The palm of a small rover's gripper joins a tilting bracket, a servo and two fingers. Datum: the tilt axis, seen square to the palm, on the centre line; x toward the fingertips, y left, mm.
- Bracket below: flat from x -7 to 17, with M3 nuts at (-2, 0), (12, 0) and (5, ±7).
- Servo: case 20 (x) x 40.4 (y), centred at (31, 0), standing through the palm. Its ears hang below on M3 screws at (26, ±24.75) and (36, ±24.75).
- Finger pivots: M3 screws at (49, ±20), clamped against the palm.
- A flat three-wire lead, 4 wide, rises past the rear edge at y 16.
- When the hand is raised, anything behind x -10.7 meets the chassis.
- Worst load: 8.3 N at the fingertips, x 121, square to the palm, when they are pressed on the ground.
- 100 a year.

All the interfaces lie in one plane, so a flat plate is enough: ABS, 5 mm thick, 66 x 60 mm, with the outline laser-cut. It starts at x -9, which keeps it clear of the chassis.

The servo window, 20.5 x 40.9 mm, takes out most of the middle. What remains beside it is a strip 9.55 mm wide at each side, and the ear screws go through those strips. That is the weakest section: 8.3 N x 95 mm = 790 N mm over two strips of 6.35 x 5 mm gives 15 MPa. ABS bears about 40, so 5 mm is sufficient without help from the servo's case.

The ten screw holes are 3.2 mm and set the fingers' geometry, so they are drilled in a jig instead of lasered.

A notch 8 mm wide, open at the rear edge, lets the lead be laid in with its plug already on.

The model, in CadQuery:

```python
"""Palm plate."""

import cadquery as cq

SIDES = (-1, 1)  # right, left
CORNERS = [(end, side) for end in (-1, 1) for side in SIDES]  # rear right, rear left, front right, front left
SERVO_L = 40.4
SERVO_W = 20
SERVO_HOLE_X = 49.5
SERVO_HOLE_Y = 10
LEAD_NOTCH_X, LEAD_NOTCH_Y, LEAD_NOTCH_W = -2.5, 16, 8  # inner end, middle and width of the notch for the flat lead
PALM_T = 5
PALM_W = 60
PALM_BACK = -9
PALM_FRONT = 57
PALM_CORNER = 6
DIAMOND_X, DIAMOND = 5, 7
DIAMOND_HOLES = [(DIAMOND_X + a * DIAMOND, b * DIAMOND) for a, b in ((-1, 0), (0, -1), (1, 0), (0, 1))]
GRIP_SERVO_X = 31
GRIP_HOLES = [(GRIP_SERVO_X + a * SERVO_HOLE_Y / 2, b * SERVO_HOLE_X / 2) for a, b in CORNERS]
PIVOT_X = 49
PIVOT_Y = 20
PALM_HOLE, PALM_HOLES = 3.2, DIAMOND_HOLES + GRIP_HOLES + [(PIVOT_X, side * PIVOT_Y) for side in SIDES]


def lead_notch():
    return (
        cq.Workplane("XY")
        .box(2 * LEAD_NOTCH_W, LEAD_NOTCH_W, PALM_T, centered=(False, True, False))
        .edges("|Z")
        .fillet(2)
        .translate((LEAD_NOTCH_X - 2 * LEAD_NOTCH_W, LEAD_NOTCH_Y, 0))
    )


def servo_window():
    return (
        cq.Workplane("XY")
        .box(SERVO_W + 0.5, SERVO_L + 0.5, PALM_T, centered=(True, True, False))
        .edges("|Z")
        .fillet(1)
        .translate((GRIP_SERVO_X, 0, 0))
    )


palm = (
    cq.Workplane("XY")
    .box(PALM_FRONT - PALM_BACK, PALM_W, PALM_T, centered=(False, True, False))
    .edges("|Z")
    .fillet(PALM_CORNER)
    .translate((PALM_BACK, 0, 0))
    .cut(servo_window())
    .cut(lead_notch())
    .faces(">Z")
    .workplane(origin=(0, 0, 0))
    .pushPoints(PALM_HOLES)
    .hole(PALM_HOLE)
)

result = palm
```
